This container holds 10 litres of crop spray under a drone and also supports its battery. Measure from the aircraft's centre at ground level: u forward, v left, z up. It hangs from eight M4 bolts at u = ±76 and ±108, v = ±127, below brackets whose undersides are at z = 249. Legs at u = ±92 leave 320 mm between them at that height and splay outward by 21° below it. A 3.8 kg battery, 151 × 195 mm, lies on top on a 3 mm mat centred at u = 5, and must not slide fore or aft; a strap over it holds it down and sideways. Four spare M4 rivet nuts, of the closed-end sealing type, go under the battery, at u = −22 and 32, v = ±36. A filler neck with a 50 mm spigot stands at (147, −190), on a face at z = 232. A suction lance and a level gauge, each 184 mm long, enter by 16 mm holes on top at (108, 45) and (−103, 0) and lean 21° toward the middle. No opening may lie below the liquid, and 50 mm of ground clearance is needed. The shop needs 150 a year.

Spray chemicals, a closed hollow shape and only 150 pieces a year point to rotationally moulded HDPE: it needs a light two-part tool and leaves no seam to leak. The wall is 3 mm.

The body is widest, 259 × 306 mm, at the parting line at z = 222, and tapers from there both ways so that it leaves the tool. It fits between the legs. Below z = 117 it narrows to a 116 × 126 mm floor at z = 70, a sump where both probes end, so little liquid is left behind.

A 12 mm deep recess in the top is 151 mm long at its floor, and its end walls hold the battery fore and aft. They lean outward, which leaves 0.9 mm at each end at the height of the mat; the first mouldings must show that this is enough. The filler sits on a side lobe in front of the leg, whose floor slopes 26° toward the sump. Eight holes for rivet nuts take the bolts; four more, in the recess's floor, take the spare nuts, whose closed ends keep the spray from the battery. Up to the filler it holds about 10.2 litres. There are no baffles, so slosh has to be tested in flight.

The part in build123d (millimetres):

```python
"""Tank."""

import math
from build123d import *

LEG_U, TRACK, SPLAY, SKID_Z = 92, 261, 21, 16
DECK_Z = 258
BRACKET_H = 18
DECK_V = TRACK - (DECK_Z - SKID_Z) * math.tan(math.radians(SPLAY))
TANK_BOLT = (16, 41)
DECK_SCREWS = [(u, side * (DECK_V - TANK_BOLT[1])) for u in (-LEG_U, LEG_U) for side in (1, -1)]
TANK_BOLTS = [(u + du, v) for u, v in DECK_SCREWS for du in (-TANK_BOLT[0], TANK_BOLT[0])]
TANK_WALL, TANK_TOP, TANK_EDGE = 3, DECK_Z - BRACKET_H / 2 - 1, 8
TANK_U, TANK_FLOOR, TANK_PARTING = 5, 70, 222
TANK_ROWS = [(TANK_FLOOR, 116, 126, 22), (117, 252, 299, 28), (TANK_PARTING, 259, 306, 30), (TANK_TOP, 257, 304, 29)]  # z, length, width, corner
BATTERY = (151, 195, 70)
BAY, BAY_DEPTH, BAY_EDGE = (BATTERY[0], 210), 12, 6  # its end walls hold the pack fore and aft, and the strap across
BAY_NUT = (27, 36)
BAY_NUTS = [(TANK_U + a * BAY_NUT[0], b * BAY_NUT[1]) for a in (1, -1) for b in (1, -1)]
GROOVES, GROOVE_R, GROOVE_DEPTH, GROOVE_TOP = (55, -55), 28, 8, 198
FILLER, WING_R, WING_TOP = (147, -190), 40, 232
WING_HEADING, WING_LENGTH, WING_ROOT_R, WING_SLOPE, WING_LOW = -80, 75, 34, 26, 187  # it drains toward the middle
FILLER_HOLE = 50
GAUGE_AT = (-103, 0)
LANCE_AT = (108, 45)
PROBE_HOLE = 16
RIVET_NUT_D = 6


def rounded(z, u, length, width, corner):
    with BuildSketch(Plane.XY.offset(z)) as section:
        with Locations((u, 0)):
            RectangleRounded(length, width, corner)
    return section.sketch


def wing_section(z, less):
    """The lobe under the filler: two circles and their tangents."""
    lean = (WING_ROOT_R - WING_R) / WING_LENGTH
    (x0, y0), (x1, y1) = ((x + (r - less) * lean, (r - less) * math.sqrt(1 - lean ** 2)) for x, r in ((-WING_LENGTH, WING_ROOT_R), (0, WING_R)))
    with BuildSketch(Plane(Pos(*FILLER, z) * Rot(0, 0, WING_HEADING))) as section:
        with BuildLine():
            Line((x0, y0), (x1, y1))
            ThreePointArc((x1, y1), (WING_R - less, 0), (x1, -y1))
            Line((x1, -y1), (x0, -y0))
            ThreePointArc((x0, -y0), (less - WING_LENGTH - WING_ROOT_R, 0), (x0, y0))
        make_face()
    return section.sketch


def tank_body(inset):
    """The tank's outside, or with an inset the room inside it."""
    rows = [list(row) for row in TANK_ROWS]
    rows[0][0], rows[1][0], rows[-1][0] = rows[0][0] + inset, rows[1][0] + inset / 2, rows[-1][0] - inset
    rows[0][1:3] = [size + 1.4 * inset for size in rows[0][1:3]]
    with BuildPart() as body:
        loft([rounded(z, TANK_U, length - 2 * inset, width - 2 * inset, corner - inset) for z, length, width, corner in rows], ruled=True)
        fillet([e for e in body.edges() if e.bounding_box().size.Z < 0.1 and abs(e.center().Z - TANK_PARTING) > 1], TANK_EDGE - inset)
        with BuildPart() as wing:
            loft([wing_section(z, draft + inset) for z, draft in ((90, 3), (TANK_PARTING, 0), (WING_TOP - inset, 0.3))], ruled=True)
            split(bisect_by=Plane(Pos(*FILLER, WING_LOW) * Rot(0, 0, WING_HEADING) * Rot(0, -WING_SLOPE, 0)).offset(inset))
            faces = wing.faces().sort_by(Axis.Z)
            fillet(faces[0].edges() + faces[-1].edges(), TANK_EDGE - 1 - inset)
        if inset:
            fillet(body.edges(Select.NEW), inset)
        with BuildPart(mode=Mode.SUBTRACT) as bay:
            loft([rounded(z, TANK_U, BAY[0] + 2 * (inset + grow), BAY[1] + 2 * (inset + grow), 12 + inset) for z, grow in ((TANK_TOP - BAY_DEPTH - inset, 0), (TANK_TOP + 1, 4))])
            fillet(bay.edges().group_by(Axis.Z)[0], 3 + inset)
        fillet(body.edges(Select.NEW), BAY_EDGE - inset)
        with BuildPart(mode=Mode.SUBTRACT), Locations(*[Pos(TANK_U - TANK_ROWS[2][1] / 2 + GROOVE_DEPTH - GROOVE_R, v, GROOVE_TOP) * Rot(0, -3, 0) for v in GROOVES]):
            Cylinder(GROOVE_R + inset, GROOVE_TOP - TANK_FLOOR, rotation=(0, 0, 180), align=(Align.CENTER, Align.CENTER, Align.MAX))
            Sphere(GROOVE_R + inset, rotation=(0, 0, 180))
        fillet(body.edges(Select.NEW), TANK_EDGE - 1 - inset)
    return body.part


with BuildPart() as tank:
    add(tank_body(0))
    add(tank_body(TANK_WALL), mode=Mode.SUBTRACT)
    with Locations((*FILLER, WING_TOP)):
        Hole(FILLER_HOLE / 2, 2 * TANK_WALL)
    with Locations(*[(u, v, TANK_TOP) for u, v in TANK_BOLTS], *[(u, v, TANK_TOP - BAY_DEPTH) for u, v in BAY_NUTS]):
        Hole(RIVET_NUT_D / 2, 2 * TANK_WALL)
    with Locations((*GAUGE_AT, TANK_TOP), (*LANCE_AT, TANK_TOP)):
        Hole(PROBE_HOLE / 2, 2 * TANK_WALL)

result = tank.part
```
